- Job: hold the cable bundle inside the base of a robot arm, just below the hollow first joint, so that its pull never reaches the connectors.
- Datum: joint axis at floor level; x sideways, y to the rear, z up.
- Seat: a pad on the base casting, facing down at z = 10 mm, from x −48 to 34 and y 112 to 131. In front of it the base is hollow; on its other three sides the casting goes down to the floor. It has two M5 threads at x ±14, y 122.
- An earth terminal 10 mm across sits on the same pad at x −38, y 122; leave it free.
- Nothing, screw heads included, may touch the floor at z = 0.
- The bundle is 40 mm across. It rests at z = 100, near x −8, y 33, and is held by a cable tie.
- Pull: 30 N in any direction, at the bundle's middle, z = 122.
- Dry, dusty air. 3,000 a year.

The bundle rests 90 mm above the pad and 89 mm forward of the screws, so the piece is a Z: foot, upright and shelf. One laser-cut strip with two bends gives this without welding.

I use 3 mm S235, 48 mm wide. The worst pull is square to the line from the screw row to the bundle's middle, which lies 89 mm forward and 113.5 mm up: 30 × √(89² + 113.5²) = 4,327 N mm. At the screws the two 5.5 mm holes leave 37 mm of width, so the stress is 4,327 / (37 × 3² / 6) = 78 MPa, well under 235.

The foot lies under the pad from z = 7 to 10. An M5 cap head is 5 mm high and ends 2 mm above the floor. The foot's edge at x = −24 stays 9 mm from the earth terminal.

The shelf's top is at z = 100 and runs from y 19 to 45. Two 5 mm holes, 16 mm apart at y = 33, take the tie. The shelf's free corners are rounded to 5 mm beside the cables. Paint keeps off rust.

The model, in build123d:

```python
"""Harness bracket."""

import math
from typing import NamedTuple
from build123d import *

LEAD_IN = 0.5
GLAND = (1.6, 2.8)
CHANNEL_WIDTH = 3  # of a milled groove for an O-ring
POINT = 140
CLEAR = {2.5: 2.9, 3: 3.4, 4: 4.5, 5: 5.5, 6: 6.6, 8: 9, 10: 11, 12: 13.5, 16: 18}


class Side(NamedTuple):
    """A flat face of a piece. Places on it are (y, z), (x, z) or (x, y); out is 1 if the plane's normal leaves the metal."""

    plane: Plane
    out: int = 1

    def at(self, u=0, v=0, up=0):
        return Plane(self.plane.from_local_coords((u, v, self.out * up)), self.plane.x_dir, self.plane.z_dir * self.out)

    def up(self, height):
        return Side(self.plane.offset(self.out * height), self.out)


def rectangle(u0, u1, v0, v1, radius=0):
    return [(u0, v0, radius), (u1, v0, radius), (u1, v1, radius), (u0, v1, radius)]


def outline(corners, inset=0):
    """A face with corners (u, v) or (u, v, radius), its edges moved inward by inset."""
    points = [Vector(c[0], c[1]) for c in corners]
    turn = math.copysign(1, sum(p.cross(q).Z for p, q in zip(points, points[1:] + points[:1])))
    arcs = []
    for k, corner in enumerate(corners):
        into, onto = (points[k] - points[k - 1]).normalized(), (points[(k + 1) % len(points)] - points[k]).normalized()
        inward = (Vector(-into.Y, into.X) + Vector(-onto.Y, onto.X)) * turn
        tip = points[k] + inward * (inset / (1 + into.dot(onto)))
        radius = max(corner[2] - inset * math.copysign(1, into.cross(onto).Z * turn), 1) if corner[2:] and corner[2] else 0
        half = math.acos(max(-1, min(1, into.dot(onto)))) / 2
        run = radius * math.tan(half)
        arcs.append((tip - into * run, tip + (onto - into).normalized() * radius * (1 / math.cos(half) - 1), tip + onto * run) if radius else (tip,))
    edges = []
    for arc, after in zip(arcs, arcs[1:] + arcs[:1]):
        if len(arc) == 3:
            edges.append(Edge.make_three_point_arc(*arc))
        if (after[0] - arc[-1]).length > 1e-6:
            edges.append(Edge.make_line(arc[-1], after[0]))
    return Face(Wire(edges))


def prism(face, corners, height):
    """The outline, raised square off a face."""
    return Solid.extrude(face.plane * outline(corners), face.at().z_dir * height)


def spun(profile, place=Plane.XY):
    """The solid of a profile of corners (radius, height) or (radius, height, round) about the Z of a plane."""
    return Solid.revolve(place * (Plane.XZ * outline(profile)), 360, Axis(place.origin, place.z_dir))


class Facing(NamedTuple):
    """A face milled flat; the cutter may run past the outline."""

    face: Side
    corners: list
    stock: float


class Pocket(NamedTuple):
    """A floor with walls; the cutter stays within the outline."""

    face: Side
    corners: list
    stock: float


class Wall(NamedTuple):
    """An upright face, milled with the rim of a side cutter."""

    face: Side
    corners: list
    stock: float


class Bore(NamedTuple):
    """Round and flat-bottomed. fit: a seat, with a lead-in. opening: the hole that is there before. stock: metal over the face."""

    face: Side
    at: list
    diameter: float
    depth: float
    fit: bool = False
    opening: float = 0
    stock: float = 0


class Drill(NamedTuple):
    """A drilled hole; it ends in the drill's point unless it goes through."""

    face: Side
    at: list
    diameter: float
    depth: float
    through: bool = True
    ream: bool = False
    angle: float = POINT


class Groove(NamedTuple):
    """A wider part of a bore, from the face down by its width; a side cutter reaches it through the opening."""

    face: Side
    at: list
    diameter: float
    width: float
    opening: float


class Channel(NamedTuple):
    """The groove of an O-ring in a flat face, along an outline."""

    face: Side
    corners: list


def tip(diameter, angle=POINT):
    return diameter / 2 / math.tan(math.radians(angle / 2))


def removed(feature):
    """The solids that a feature takes away."""
    if isinstance(feature, (Facing, Pocket, Wall)):
        return [prism(*feature)]
    if isinstance(feature, Channel):
        strip = Face(outline(feature.corners, -CHANNEL_WIDTH / 2).outer_wire(), [outline(feature.corners, CHANNEL_WIDTH / 2).outer_wire()])
        return [Solid.extrude(feature.face.plane * strip, feature.face.at().z_dir * -GLAND[0])]
    if isinstance(feature, Groove):
        profile = rectangle(0, feature.diameter / 2, -feature.width, 0)
    elif isinstance(feature, Bore):
        r, mouth = feature.diameter / 2, LEAD_IN * (feature.fit and not feature.stock)
        profile = [(0, -feature.depth), (r, -feature.depth), *([(r, -mouth), (r + mouth, 0), (0, 0)] if mouth else [(r, feature.stock), (0, feature.stock)])]
    elif isinstance(feature, Drill):
        r = feature.diameter / 2
        profile = [(0, -feature.depth - tip(2 * r, feature.angle) * (not feature.through)), (r, -feature.depth), (r, 0), (0, 0)]
    else:
        r, core, drilled = feature.size / 2, feature.core / 2, feature.depth + 2 * feature.pitch
        floor = [(0, -feature.depth)] if feature.through else [(0, -drilled - feature.point), (core, -drilled), (core, -feature.depth)]
        profile = [*floor, (r, -feature.depth), (r, 0), (0, 0)]
    return [spun(profile, feature.face.at(*spot)) for spot in feature.at]


def machine(*features):
    """Cuts the features, in order, from the piece that is being built."""
    for feature in features:
        add(removed(feature), mode=Mode.SUBTRACT, clean=False)


class Panel(NamedTuple):
    """A flat of a sheet piece, with holes (u, v, diameter), windows (corners) and flanges."""

    corners: list
    holes: list = []
    windows: list = []
    flanges: list = []


class Flange(NamedTuple):
    """A panel bent up from the edge start to end, with the parent on its right; its own u runs along that edge."""

    start: tuple
    end: tuple
    angle: float
    panel: Panel


def leg(width, length, radius=3):
    return [(0, 0), (width, 0), (width, length, radius), (0, length, radius)]


def folded(panel, thickness, place):
    """The solids of a panel and its flanges; all bends have an inside radius of one thickness."""
    flat = outline(panel.corners)
    for opening in [*(Pos(u, v) * Face(Wire.make_circle(d / 2)) for u, v, d in panel.holes), *map(outline, panel.windows)]:
        flat -= opening
    solids = [place * Solid.extrude(flat.face(), (0, 0, thickness))]
    for start, end, angle, child in panel.flanges:
        edge = place * Pos(*start) * Rot(0, 0, math.degrees(math.atan2(end[1] - start[1], end[0] - start[0])))
        pivot = 2 * thickness if angle > 0 else -thickness
        section = Plane.XZ * outline(rectangle(0, math.dist(start, end), 0, thickness))
        solids.append(edge * Solid.revolve(section, abs(angle), Axis((0, 0, pivot), (angle, 0, 0))))
        solids += folded(child, thickness, edge * Pos(0, 0, pivot) * Rot(angle, 0, 0) * Pos(0, 0, -pivot))
    return solids


BRACKET_SEAT, BRACKET_SCREWS = 10, [(-14, 122), (14, 122)]


class Sheet(NamedTuple):
    plane: Plane
    thickness: float
    panel: Panel
    taps: list = []


def drilled(spots, size):
    return [(*spot, CLEAR[size]) for spot in spots]


TIE_HOLE = 5
BRACKET_THICK, BRACKET_SHELF, BRACKET_TIE = 3, 100, (-16, 0)  # the shelf carries the harness; x of the tie's holes
SHELF = Panel(leg(48, 26, 5), [(24 - x, 12, TIE_HOLE) for x in BRACKET_TIE])
BRACKET_RISE = BRACKET_SHELF - BRACKET_SEAT - 3 * BRACKET_THICK
HARNESS_BRACKET = Sheet(
    Plane.XY.offset(BRACKET_SEAT - BRACKET_THICK), BRACKET_THICK,
    Panel(
        [(-24, 54), (24, 54), (24, 129, 4), (-24, 129, 4)],
        drilled(BRACKET_SCREWS, 5),
        flanges=[Flange((24, 54), (-24, 54), 90, Panel(rectangle(0, 48, 0, BRACKET_RISE), flanges=[Flange((0, BRACKET_RISE), (48, BRACKET_RISE), -90, SHELF)]))],
    ),
)


def up(height):
    return Pos(0, 0, height)


sheet = HARNESS_BRACKET

with BuildPart() as part:
    add(folded(sheet.panel, sheet.thickness, sheet.plane.location))
    machine(*sheet.taps)

result = part.part
```
